We need the middle housing of a small servo motor, 6,000 a year. It holds the stator, joins the two end pieces and carries 53 W of heat away.

Datum is the front joint face, z = 0, with z rearward, x to the right seen from behind and y up. The rear joint face is at z = 93.
- Stator: 50.08 mm outside, from z = 18 to 74, shrunk in from the rear; peak torque 2.8 N m.
- Spigots, 5 mm long: 48.97 mm in front, 49.97 mm behind.
- M3 screws on a 55 mm circle: in front at 30° and every 90°, entering 6.5 mm; behind at 45° and every 90°, entering 7.8 mm.
- A 2.5 mm dowel enters 6.5 mm from the rear at x 12.5, y −24.8.
- Four M5 cap screws on 9 mm washers, on a 63 mm circle at 45°, are tightened from behind the front joint. Screw and key need 30 mm.

Neighbouring motors limit the width to 62 mm.

The section hardly changes along the length, so this is an extrusion in 6063-T6, which conducts heat well and needs no draft. It is a 55 mm square with two shallow grooves on each upright side, sawn to 93 mm.

The bore is 50 mm from the rear and 49 mm in front. The step at z = 18 stops the stator. At the middle of each side the wall is 2.5 mm.

The corners are milled back for 40 mm, to 17.2 mm off the middle with a 5.7 mm root radius. That clears the 9 mm washers by at least 0.3 mm and leaves 1.7 mm of wall round the stator.

The M3 threads are 10 mm deep. The rear ones come within 1 mm of the bore, but their holes end at about z = 81, behind the stator, so the shrink fit doesn't load that thin wall.

The model, in build123d:

```python
"""Main housing."""

from functools import cache
from math import cos, radians, sin, sqrt, tan
from build123d import *

FRAME = 55
LEAD_IN = 0.5
SCREW_PCD = 55
M3 = 3
M3_CORE = 2.5
DRILL_POINT = 118
FLANGE_T = 9
FLANGE_SCREW_ANGLE = 30
HOUSING_L, HOUSING_R = 93, 5
RELIEF_L, RELIEF_FROM, RELIEF_R = 40, 17.2, 5.7  # room for an ISO 4762 M5 screw on an ISO 7092 washer
GROOVE_FROM, GROOVE_TO, GROOVE_FLANK = 6.2, 12, 0.6  # their floors follow the wall round the bore
PORT_XY, PORT_D = 23.9, 3
DOWEL_D = 2.5
DOWEL_IN = 6.5
DOWEL_XY = (12.5, -24.8)
DOWEL_CORE = 2.4
DOWEL_GRIP = 0.02
FRONT_BORE_D, STATOR_D = 49, 50
HOUSING_THREAD, HOUSING_DRILL = 10, 11.5
STACK_AT = 27
UP = (Align.CENTER, Align.CENTER, Align.MIN)


def polar(radius, angle):
    return radius * cos(radians(angle)), radius * sin(radians(angle))


FLANGE_SCREWS = [polar(SCREW_PCD / 2, FLANGE_SCREW_ANGLE + 90 * k) for k in range(4)]
REAR_SCREWS = [polar(SCREW_PCD / 2, 45 + 90 * k) for k in range(4)]
PORTS = [(i * PORT_XY, j * PORT_XY) for j in (-1, 1) for i in (1, -1)]


def outline(points, plane=Plane.XZ, radii=None):
    """A closed sketch through points; radii rounds the corners of those numbers."""
    with BuildSketch() as flat:
        with BuildLine():
            Polyline(*points, close=True)
        make_face()
        for k, radius in (radii or {}).items():
            fillet(flat.vertices().sort_by_distance((*points[k], 0))[0], radius)
    return plane * flat.sketch


def all_round(quarter):
    """Corners of x, y and radius in the first quadrant, mirrored in both axes."""
    side = [(x, -y, r) for x, y, r in quarter[::-1]] + quarter
    return side + [(-x, -y, r) for x, y, r in side]


def rounded_outline(corners):
    """A closed sketch on the xy plane through corners of x, y and radius."""
    return outline([c[:2] for c in corners], Plane.XY, {k: c[2] for k, c in enumerate(corners) if c[2]})


@cache
def drilled(core, depth, major=0, thread=0):
    """The room of a blind hole down from z = 0, with the drill's point and, if tapped, the thread at its major diameter."""
    tip = depth + core / 2 / tan(radians(DRILL_POINT / 2))
    mouth = [(major / 2, 0), (major / 2, -thread), (core / 2, -thread)] if major else [(core / 2, 0)]
    with BuildPart() as hole:
        revolve(outline([(0, 0), *mouth, (core / 2, -depth), (0, -tip)]), Axis.Z)
    return hole.part


def housing_section():
    """The extrusion's outline as x, y and corner radius: a square with two grooves on each of its upright sides."""
    h = FRAME / 2
    floor = [(sqrt(h * h - y * y), y, 0.4) for y in (GROOVE_FROM + GROOVE_FLANK / 2, GROOVE_TO - GROOVE_FLANK)]
    return all_round([(h, GROOVE_FROM, 0.4), *floor, (h, GROOVE_TO, 0.4), (h, h, HOUSING_R)])


SHOULDER_Z = STACK_AT - FLANGE_T
BORE_PROFILE = [(STATOR_D / 2 + LEAD_IN, HOUSING_L), (STATOR_D / 2, HOUSING_L - 2 * LEAD_IN), (STATOR_D / 2, SHOULDER_Z), (FRONT_BORE_D / 2, SHOULDER_Z),
                (FRONT_BORE_D / 2, 2 * LEAD_IN), (FRONT_BORE_D / 2 + LEAD_IN, 0)]

with BuildPart() as housing:
    extrude(rounded_outline(housing_section()), HOUSING_L, dir=(0, 0, 1))
    with Locations(*PORTS):
        Cylinder(PORT_D / 2, HOUSING_L, align=UP, mode=Mode.SUBTRACT)
    revolve(outline([(0, HOUSING_L), *BORE_PROFILE, (0, 0)]), Axis.Z, mode=Mode.SUBTRACT)
    with BuildSketch():  # room for the mounting screws and their key
        with GridLocations(2 * RELIEF_FROM + FRAME / 2, 2 * RELIEF_FROM + FRAME / 2, 2, 2):
            RectangleRounded(FRAME / 2, FRAME / 2, RELIEF_R)
    extrude(amount=RELIEF_L, mode=Mode.SUBTRACT)
    with Locations(*[Location((x, y, 0), (180, 0, 0)) for x, y in FLANGE_SCREWS], *[(x, y, HOUSING_L) for x, y in REAR_SCREWS]):
        add(drilled(M3_CORE, HOUSING_DRILL, M3, HOUSING_THREAD), mode=Mode.SUBTRACT)
    with Locations((*DOWEL_XY, HOUSING_L)):
        add(drilled(DOWEL_CORE, DOWEL_IN + 1.5, DOWEL_D - DOWEL_GRIP, DOWEL_IN + 0.5), mode=Mode.SUBTRACT)

result = housing.part
```
